- Carries the slack upper run of a rubber track; two run on each fixed axle, one on either side of the guide horns.
- Datum: the track's middle plane and the axle's axis.
- The track's inner face runs 65 mm above the axis. Its horns hang 35 mm down from it, from 38 to 64 mm out at the root and 47 to 55 at the tip.
- Bearing, seal and cap are shared with the road wheels: double-row bearing 30 × 55 × 32, its inner end 71 mm out; lip seal 35 × 50 × 7 inboard of it.
- The cap is 80 mm across, with a 5 mm long spigot that enters the bearing's 55 mm seat and holds the outer ring, and three M6 screws on a 68 mm circle.
- Load: only the upper run's weight, under 150 N.
- Mud and grit; 400 a year.

The load is tiny, so the horns and the shared bearing decide the shape. Cast iron wears well against gritty rubber, and at 400 a year sand casting with a cored bore pays for its pattern.

The tread is 130 mm across and 30 wide, starting 68 mm out, which leaves 4 mm to the horns' roots. The hub's neck reaches 35 mm above the axis, while the horn tips come down to 30. So the hub starts only at 62 mm, about 6 mm clear of them. Its outer face is at 108 mm: bearing plus spigot.

A 13 mm web joins rim and hub, with 3° of draft and 3 mm fillets for the mould. The tread is turned first, and the seats are bored from it so that they run true. The bearing's seat is 0.015 mm under size, because its outer ring turns with the roller.

CAD program (build123d, mm):

```python
"""Carrier roller. Its hub is set further out than a road wheel's, so that the guide horns pass behind it."""

import math
from build123d import *

CARRIER_D = 130
LEAD_IN = 1
SEAT_GRIP = 0.015
HUB_BEARING = (30, 55, 32, 40)  # two rows in O arrangement, which take the tilt of a skid turn
ROAD_SEAL = (35, 50, 7)
ROAD_FACE = 100
CARRIER_FACE = 108
SPIGOT_L = 5
ROAD_SEAT, CARRIER_SEAT = (face - SPIGOT_L - HUB_BEARING[2] for face in (ROAD_FACE, CARRIER_FACE))  # shoulders of the bearings
ROAD_BACK, CARRIER_BACK = (seat - ROAD_SEAL[2] - 2 * LEAD_IN for seat in (ROAD_SEAT, CARRIER_SEAT))
RIM_IN, RIM_OUT, RIM_T, RIM_BEVEL = 68, 98, 9, 2.5
WEB_IN = 78
CARRIER_WEB_OUT = 91
HUB_D, NECK_D = 82, 70
DRAFT, CAST_FILLET = 3, 3
ROAD_CAP = (80, 4, 50, 11, 44, 68)
CAP_TAP_L = 12


def tan(degrees):
    return math.tan(math.radians(degrees))


def polar(r, degrees):
    return r * math.cos(math.radians(degrees)), r * math.sin(math.radians(degrees))


def circles(part, d, z):
    """The round edges of that diameter at that height."""
    return [e for e in part.edges().filter_by(GeomType.CIRCLE) if abs(2 * e.radius - d) < 1e-3 and abs(e.arc_center.Z - z) < 1e-3 and math.hypot(e.arc_center.X, e.arc_center.Y) < 1e-3]


def corners(sketch, *points):
    return [v for v in sketch.vertices() if any(math.dist((v.X, v.Y), p) < 1e-3 for p in points)]


def cap_screws(cap):
    return [polar(cap[5] / 2, a) for a in (0, 120, 240)]


def wheel_section(d, web_out, face, back, neck_d, stock=0):
    """Half the section of a cast wheel, drafted from the back of its web. stock lies on the faces that are turned."""
    lean, tread, rim = tan(DRAFT), d / 2 + stock, d / 2 - RIM_T
    crown = lean * bool(stock)
    roots = [(neck_d / 2 + lean * (WEB_IN - back), WEB_IN), (rim - lean * (WEB_IN - RIM_IN), WEB_IN), (rim - lean * (RIM_OUT - web_out), web_out), (HUB_D / 2 + lean * (face - web_out), web_out)]
    with BuildSketch(Plane.XZ) as section:
        Polygon((0, back - stock), (neck_d / 2 - lean * stock, back - stock), *roots[:2], (rim, RIM_IN), (tread, RIM_IN), (tread + crown * (WEB_IN - RIM_IN), WEB_IN), (tread - crown * (RIM_OUT + RIM_IN - 2 * WEB_IN), RIM_OUT),
                (rim, RIM_OUT), *roots[2:], (HUB_D / 2 - lean * stock, face + stock), (0, face + stock), align=None)
        fillet(corners(section.sketch_local, *roots), CAST_FILLET)
        fillet(corners(section.sketch_local, (rim, RIM_IN), (rim, RIM_OUT)), CAST_FILLET - 1)
    return section.sketch


def bearing_bore(bearing, seal_d, back, seat, face):
    """What is bored out of a hub in one setting: the seal's seat, a shoulder and the bearings' seat."""
    seal, bore = seal_d / 2, (bearing[1] - SEAT_GRIP) / 2
    with BuildPart() as room:
        with BuildSketch(Plane.XZ):
            Polygon((0, back), (seal + LEAD_IN / 2, back), (seal, back + LEAD_IN / 2), (seal, seat), (bore, seat), (bore, face - LEAD_IN / 2), (bore + LEAD_IN / 2, face), (0, face), align=None)
        revolve(axis=Axis.Z)
    return room.part


with BuildPart() as roller:
    revolve(wheel_section(CARRIER_D, CARRIER_WEB_OUT, CARRIER_FACE, CARRIER_BACK, NECK_D), Axis.Z)
    chamfer(circles(roller.part, CARRIER_D, RIM_IN) + circles(roller.part, CARRIER_D, RIM_OUT), RIM_BEVEL)
    add(bearing_bore(HUB_BEARING, ROAD_SEAL[1], CARRIER_BACK, CARRIER_SEAT, CARRIER_FACE), mode=Mode.SUBTRACT)
    with Locations(*[(x, y, CARRIER_FACE) for x, y in cap_screws(ROAD_CAP)]):
        Hole(6 / 2, CAP_TAP_L)  # M6

result = roller.part
```
